Both ends of a spray gun's body are closed by flanged covers, each held by one of these parts. The front one comes off by hand for daily cleaning.

Measured from the end face of the body's spigot:
- Spigot thread M45 × 1, with the body's shoulder at least 9.5 mm behind the face.
- Cover flange 43.5 mm across and 4 mm thick, lying on the face; beyond it the cover is 40 mm across.
- At the rear, spanners work on the cover's end, so the part may stand at most 4 mm beyond the flange.
- The mounting bracket's plane lies 27.5 mm from the axis.
- A front cover put on wrongly stands 7.5 mm off the face. The part must then not catch the thread.
- Load: air at 8 bar under the front cover, sealed at about 41 mm diameter.
- Wet hands, solvent splashes; 800 a year.

Air pushes the front cover off with 0.8 × π/4 × 41² = 1.06 kN. A 2 mm lip, bored 40.3 mm, holds the flange. Its shear is 1,060 / (π × 43.5 × 2) = 4 MPa, so 6061-T6 aluminium is ample.

The outside is 50 mm, which gives a good grip and stays 2.5 mm below the bracket's plane. The length is 13.5 mm. With lip and flange taken off, the ring reaches 7.5 mm behind the flange: enough for over 6 mm of thread when the cover is seated, and none when it stands 7.5 mm off.

The ring is turned from bar. The diamond knurl, 0.35 mm deep, is rolled before boring, while the wall is still thick; afterwards only about 2 mm remains over the relief. That 2 mm wide relief lets the thread tool run out before the lip. Chamfers of 1 mm finish the knurl's ends, and the ring is anodised.

The part in CadQuery (millimetres):

```python
"""Ring nut, z from the lip's outer face toward the body. With the cover seated, the spigot's end face lies at z = 6."""

import math
import cadquery as cq

M45_D = 45
BREAK = 0.3  # chamfer on small turned edges

RING_D, RING_L, RING_CHAMFER, RING_LIP, RING_BORE = 50, 13.5, 1, 2, 40.3
RING_RELIEF_D, RING_THREAD = M45_D + 0.2, RING_LIP + 2
RING_INSIDE = [(RING_BORE, 0), (RING_BORE, RING_LIP), (RING_RELIEF_D, RING_LIP), (RING_RELIEF_D, RING_THREAD),
               (M45_D, RING_THREAD), (M45_D, RING_L - BREAK), (M45_D + 2 * BREAK, RING_L)]
KNURL_STARTS, KNURL_ROWS, KNURL_DEPTH = 120, 12, 0.35


def knurled_drum():
    """Rows of four-sided teeth between right- and left-hand grooves at 30 degrees."""
    def corner(k, row):
        in_groove = (k + row) % 2 == 0
        r = RING_D / 2 - KNURL_DEPTH * in_groove
        angle = math.pi * k / KNURL_STARTS
        return cq.Vector(r * math.cos(angle), r * math.sin(angle), RING_L * row / KNURL_ROWS)

    round_it = range(2 * KNURL_STARTS)
    flanks = [(corner(k, row), corner(k + across, row), corner(k, row + along))
              for row in range(KNURL_ROWS + 1) for k in round_it if (k + row) % 2
              for across in (-1, 1) for along in (-1, 1) if 0 <= row + along <= KNURL_ROWS]
    ends = [[corner(k, row) for k in round_it] for row in (0, KNURL_ROWS)]
    faces = [cq.Face.makeFromWires(cq.Wire.makePolygon(corners, close=True)) for corners in flanks + ends]
    return cq.Solid.makeSolid(cq.Shell.makeShell(faces))


barrel = (
    cq.Workplane("XY")
    .circle(RING_D / 2 + 1)
    .extrude(RING_L)
    .edges("%CIRCLE")
    .chamfer(RING_CHAMFER + 1)
)

inside = (
    cq.Workplane("XZ")
    .polyline([(0, 0), *((d / 2, z) for d, z in RING_INSIDE), (0, RING_L)])
    .close()
    .revolve(360, (0, 0, 0), (0, 1, 0))
)

result = cq.Workplane(obj=knurled_drum()).intersect(barrel).cut(inside)
```
